Please design the cup that holds the cherry in a hand pitter while a plunger drives the stone out below.

Cherries are 20 to 26 mm across and stones up to 9 mm. The plunger is a 5.5 mm rod coming down near your axis; in the plane of your opening its centre strays up to 1 mm. It pushes with 40 N, and the flesh must stay behind.

The cup hangs in a 21.6 mm round hole in a sheet floor 0.8 mm thick. Above the floor there is room to 11.4 mm radius, where the foot of another part begins. Taking the floor's top as zero, the plunger's tip goes down to 12.8 mm below it, and should end well clear of the cup.

Juice is acid, the tool goes in the dishwasher, and the joint with the floor must be one that can be closed against juice. Quantity: 200,000 a year.

A 9 mm stone needs room and the flesh needs a ledge, so the hole is 11 mm: 1 mm a side for the stone, and about 1.7 mm for the rod even when it strays.

The bowl is 6 mm deep inside and about 19 mm across at the mouth, so it centres a 20 mm cherry as well as a 26 mm one. The inside bottom radius is 3.4 mm, over four thicknesses, which suits a shallow draw and leaves no corner for pulp. The seat lies 5.2 mm below the floor's top, so the tip ends 7.6 mm past it.

It is drawn from 0.8 mm 304 sheet, which stands the juice bare. The hole is pierced after drawing, so that the draw can't stretch it.

A flat flange, 22.6 mm across, rests on the floor. It laps the 21.6 mm hole by 0.5 mm all round, and a ring weld can shut that lap.

The part in FreeCAD (millimetres):

```python
"""Cup. The origin is on its axis, level with the floor's underside: 0.8 mm below the floor's top, which is the brief's zero."""

from math import hypot, sin, tan
import FreeCAD as App
import Part
from FreeCAD import Vector

T = 0.8  # sheet of the floor and the cup
CUP_TOP, CUP_SEAT = 2 * T, -4.4
CUP_SEAT_R, CUP_MOUTH_R, CUP_BOTTOM_R, CUP_LIP_R = 8.5, 9.5, 3.4, 0.9
CUP_RIM_R, CUP_HOLE = 11.3, 11


def corner_arc(before, corner, after, radius):
    """Start, middle and end of the arc that rounds a corner."""
    a = (before - corner).normalize()
    b = (after - corner).normalize()
    half = a.getAngle(b) / 2
    reach = radius / tan(half)
    middle = corner + (a + b).normalize() * (radius / sin(half) - radius)
    return corner + a * reach, middle, corner + b * reach


def cup_line(inset=0):
    """Edges along the cup's underside or, inset by the sheet, along its top, from the hole to the rim."""
    lean = (CUP_MOUTH_R - CUP_SEAT_R) / (CUP_TOP - CUP_SEAT)
    out = T - inset
    grow = out * (hypot(1, lean) - lean)
    hole = Vector(CUP_HOLE / 2, 0, CUP_SEAT - out)
    seat = Vector(CUP_SEAT_R + grow, 0, CUP_SEAT - out)
    mouth = Vector(CUP_MOUTH_R + grow, 0, CUP_TOP - out)
    rim = Vector(CUP_RIM_R, 0, CUP_TOP - out)
    bottom = corner_arc(hole, seat, mouth, CUP_BOTTOM_R + out)
    lip = corner_arc(seat, mouth, rim, CUP_LIP_R + inset)
    edges = [
        Part.LineSegment(hole, bottom[0]).toShape(),
        Part.Arc(*bottom).toShape(),
        Part.LineSegment(bottom[2], lip[0]).toShape(),
        Part.Arc(*lip).toShape(),
        Part.LineSegment(lip[2], rim).toShape(),
    ]
    return edges, hole, rim


under, under_hole, under_rim = cup_line()
top, top_hole, top_rim = cup_line(T)
rim_edge = Part.LineSegment(under_rim, top_rim).toShape()
hole_edge = Part.LineSegment(top_hole, under_hole).toShape()
section = Part.Face(Part.Wire(under + [rim_edge] + top[::-1] + [hole_edge]))
cup = section.revolve(Vector(0, 0, 0), Vector(0, 0, 1), 360)

result = cup
Part.show(result)
```
